A round ear stands out from each side of a toy robot's head. It must stay on without visible fasteners and take a fall: the toy weighs 320 g and drops from 0.85 m. Distances run outwards from the wall behind the ear, on the ear's axis.

- The head closes round the ear in a front and a rear half.
- Groove in the shells: 39.9 mm across, from 0 to 1.6 mm. Beyond it the opening is 37.3 mm across.
- The wall backs the ear behind, above and below. In front it has a gap 26 mm high.
- The shell's skin ends 3.4 mm or more out, round the opening.
- A separate disc is bonded in the ear's outer face: 26 mm across, 1.2 mm thick at its rim, with a central peg 2.4 mm across and 2 mm long.
- Self-coloured, indoor use; 120,000 a year.

The head's own halves can hold the ear, so it needs no screw: a 39.6 × 1.5 mm flange lies in their groove, and the 37 mm body passes through the opening.

In a fall 0.32 × 9.81 × 0.85 = 2.7 J can arrive on the ear. Its foot is a flat ring from 33 to 39.6 mm across that stands on the wall behind, so the blow doesn't have to go through the thin lip of the groove. That is to be drop-tested.

From the flange the ring domes inwards to 12.8 mm above its foot. It is hollow from behind, with walls and floor of about 2 mm, because a solid dome would sink as it cools. A recess 26.2 mm across and 1.2 mm deep takes the disc, and a 2.5 mm hole its peg.

It is moulded in coloured ABS, which is tough and needs no paint. The mould parts at the flange, so the line is hidden in the head.

The model, in build123d:

```python
"""Ear ring. Z points outwards on the ear's axis; the wall behind the ear is at Z = -5.35, and the foot stands 0.05 off it."""

from build123d import *

WALL = 2.0
EAR_R = 18.5
EAR_DISC_R = 13
EAR_H = 7.5
EAR_FLANGE_R, EAR_FOOT, EAR_RECESS = 19.8, -5.3, 1.2
PEG_D = 2.4
FLANGE_T = 1.5

floor = EAR_H - EAR_RECESS
with BuildPart() as part:
    with BuildSketch(Plane.XZ):
        with BuildLine():
            Polyline((EAR_R - 0.05, 1), (EAR_R, EAR_FOOT + FLANGE_T), (EAR_FLANGE_R, EAR_FOOT + FLANGE_T), (EAR_FLANGE_R, EAR_FOOT), (EAR_R - WALL, EAR_FOOT), (EAR_R - 2.15, 1))
            Spline((EAR_R - 2.15, 1), (EAR_R - 3.3, 3.5), (EAR_DISC_R, floor - WALL), tangents=[(-0.03, 1), (-1, 0)])
            Polyline((EAR_DISC_R, floor - WALL), (PEG_D / 2 + 0.05, floor - WALL), (PEG_D / 2 + 0.05, floor), (EAR_DISC_R + 0.1, floor), (EAR_DISC_R + 0.1, EAR_H))
            Spline((EAR_DISC_R + 0.1, EAR_H), (EAR_R - 1.7, 5.5), (EAR_R - 0.05, 1), tangents=[(1, -0.2), (0.02, -1)])
        make_face()
    revolve(axis=Axis.Z)

result = part.part
```
